This housing turns the drive from a cross shaft into the spindle of a pipe milling robot, and tilts in the robot's arm. Make 150 a year.

Datum: pivot axis x, spindle axis z, in mm.

- Arm faces at x ±15.5; the arm is hollowed to radius 22 round the pivot, and cut back for the upright head: with the dog at 62°, a flat from y 22, z 1.4 to y 20.8, z 19.
- Far side: a 21 mm bush, x −15.5 to −20, and inside it a needle bearing 14 wide, x −10 to −20. Fixed screw tips at x −15.6 pass at radius 15.25.
- Near side: a trunnion cap 38 wide seats at x 13.4, with three M2.5 screws on a 31.5 circle, at 70, 180 and 290° from the spindle.
- Two mitre gears 23.6 wide, backs 13.5 from the axes' crossing.
- The spindle unit seats at z 24, with a 25 mm spigot to z 14.3 and M3 screws at x ±10.5, ±16.5 across.
- A 4.75 mm locking dog reaches to radius 16.5. It must hold at 62 to 152° from the spindle toward +y, in steps of 22.5°, against 22 N m.
- Grease inside, water outside.

The gears, the needle bearing, the cap and the lock all refer to one crossing of axes, so the housing is a single piece, milled from aluminium 6061-T6 and black anodised. The cap's side is bored first, with the needle seat right through. The spindle's bore follows from above.

The body is 30.8 mm wide, 0.1 mm clear of the arm on each side, and its hub of R21.5 clears the hollow by 0.5 mm. The far trunnion is part of the housing. Between its O-ring groove and the needle seat 2.6 mm of wall remains.

Five radial holes of 4.8 mm take the dog. 22 N m at 19 mm is 1,160 N, over 4.75 × 4.6 mm: 53 MPa, which the aluminium bears. One hole falls on the flat flank, so it starts on a 6 mm spot face.

A ring groove 4 mm wide and 0.8 mm deep in the far face lets the screw tips pass 1.0 mm from its floor.

The model, in CadQuery:

```python
"""Head. z along the spindle, from the pivot axis."""

from math import acos, atan2, cos, degrees, hypot, radians, sin, tan
import cadquery as cq

PRESET_STEP = 22.5  # five places from 0 to 90
RUN = 0.05  # running and slip fits, off the shaft
LEAD = 0.4
COARSE = {2.5: 0.45, 3: 0.5, 4: 0.7, 5: 0.8, 6: 1}
POINT, JIG_POINT = 140, 118  # drills on mill and lathe, and on the drill press
RING_W = 1.4
INDEX_ANGLE = 28
INDEX_NECK = 25.5
INDEX_FLOOR = 16
INDEX_DOG = 4.8
INDEX_SPOT_D = 6  # spot face of the index hole that lies on the head's flat flank
HALF = 15.4  # half width of the head
TRACK_R, TRACK_W, TRACK_DEPTH = 15.25, 4, 0.8  # a ring groove in the far face runs clear of the arm's screw tips
HUB_R = 21.5
TRUNNION_D = 21
TRUNNION_END = 20
RING_X, RING_SINK = 17, 1.75  # the trunnion's O-ring is squeezed an eighth only
CAP_D = 38
CAP_IN = 13.4
CAP_PCD = 31.5
CAP_SEAL_D = 26.4
CAP_SEAL_DEPTH = 0.75
CAP_ANGLES = (70, 180, 290)  # from the spindle; the cap fits one way only
CAVITY_X = 6  # floor of the room for the cross shaft's mitre gear
NEEDLE_SEAT = 13.97
MITRE_ROOM, MITRE_ROOM_AT, TOE_ROOM, TOE_ROOM_AT = 24, 8, 19.4, 5
HEAD_FACE, HEAD_HALF = 24, 20
MODULE_SCREWS = [(x, v) for x in (-10.5, 10.5) for v in (-16.5, 16.5)]
SPIGOT_D = 25
SPIGOT_AT = 14.3
FACE_SEAL_DEPTH = 0.8


def polar(r, angle):
    return r * cos(radians(angle)), r * sin(radians(angle))


def turned(*corners):
    """A round piece about z, from corners (diameter, z) of half its section."""
    points = [(d / 2, z) for d, z in corners]
    return cq.Workplane("XZ").polyline(points).close().revolve(360, (0, 0, 0), (0, 1, 0))


def drill(d, depth, point=POINT):
    """What a drill takes away, from its mouth at the origin down."""
    tip = d / 2 / tan(radians(point / 2))
    return turned((0, 0), (d, 0), (d, -depth), (0, -depth - tip))


def tap(d, depth):
    """A tapped hole with its core hole, from its mouth at the origin down."""
    core = d - COARSE[d]
    end = depth + 2 * COARSE[d]
    tip = core / 2 / tan(radians(POINT / 2))
    return turned((0, 0), (d, 0), (d, -depth), (core, -depth), (core, -end), (0, -end - tip))


def side_plane(x):
    """Sketches on it are drawn in (y, z) and extrude toward +x."""
    return cq.Workplane("YZ", origin=(x, 0, 0))


INDEX_PLACES = [90 + 180 - INDEX_ANGLE - k * PRESET_STEP for k in range(5)]


def at_index(tool, place):
    """Turns a tool that stands over the pivot axis to its index place."""
    return tool.rotate((0, 0, 0), (1, 0, 0), 90 - place)


touch = degrees(atan2(HEAD_FACE, HEAD_HALF) - acos(HUB_R / hypot(HEAD_FACE, HEAD_HALF)))
v, s = polar(HUB_R, touch)
head = (
    side_plane(-HALF)
    .moveTo(-v, s)
    .threePointArc((0, -HUB_R), (v, s))
    .lineTo(HEAD_HALF, HEAD_FACE)
    .lineTo(-HEAD_HALF, HEAD_FACE)
    .close()
    .extrude(2 * HALF)
)

# The far trunnion, which is one with its housing
bush = TRUNNION_D - RUN
head = (
    head.union(side_plane(-HALF).circle(bush / 2).extrude(HALF - TRUNNION_END))
    .cut(side_plane(-TRUNNION_END).circle(NEEDLE_SEAT / 2).extrude(TRUNNION_END + CAVITY_X))
    .faces("<X")
    .chamfer(LEAD)
    .cut(side_plane(-RING_X).circle(bush / 2 + 1).circle((TRUNNION_D - RING_SINK) / 2).extrude(-RING_W))
)

# What is cut from the far face
head = head.cut(
    side_plane(-HALF).circle(TRACK_R + TRACK_W / 2).circle(TRACK_R - TRACK_W / 2).extrude(TRACK_DEPTH)
)

# From the cap's side
mouth = side_plane(HALF)
cap_screws = [polar(CAP_PCD / 2, 90 + a) for a in CAP_ANGLES]
head = (
    head.cut(mouth.circle(CAP_D / 2).extrude(CAP_IN - HALF))
    .cut(mouth.circle(CAP_SEAL_D / 2).extrude(CAP_IN - CAP_SEAL_DEPTH - HALF))
    .cut(mouth.circle(MITRE_ROOM / 2).extrude(CAVITY_X - HALF))
    .cut(side_plane(CAP_IN).pushPoints(cap_screws).eachpoint(tap(2.5, 5).val(), True))
)

# From the face
face = cq.Workplane("XY", origin=(0, 0, HEAD_FACE))
floor = SPIGOT_AT - 0.3
head = (
    head.cut(face.circle(SPIGOT_D / 2).extrude(floor - HEAD_FACE))
    .cut(face.circle(MITRE_ROOM / 2).extrude(MITRE_ROOM_AT - HEAD_FACE))
    .cut(face.circle(TOE_ROOM / 2).extrude(TOE_ROOM_AT - HEAD_FACE))
    .cut(face.circle((SPIGOT_D + 2.6) / 2).extrude(-FACE_SEAL_DEPTH))  # for the spindle unit's O-ring
    .cut(face.pushPoints(MODULE_SCREWS).eachpoint(tap(3, 6).val(), True))
)

# Index holes
index_spot = cq.Workplane("XY", origin=(0, 0, HUB_R)).circle(INDEX_SPOT_D / 2).extrude(INDEX_NECK - HUB_R)
head = head.cut(at_index(index_spot, INDEX_PLACES[-1]))
index_hole = drill(INDEX_DOG, INDEX_NECK - INDEX_FLOOR, JIG_POINT).translate((0, 0, INDEX_NECK))
for place in INDEX_PLACES:
    head = head.cut(at_index(index_hole, place))

result = head
```
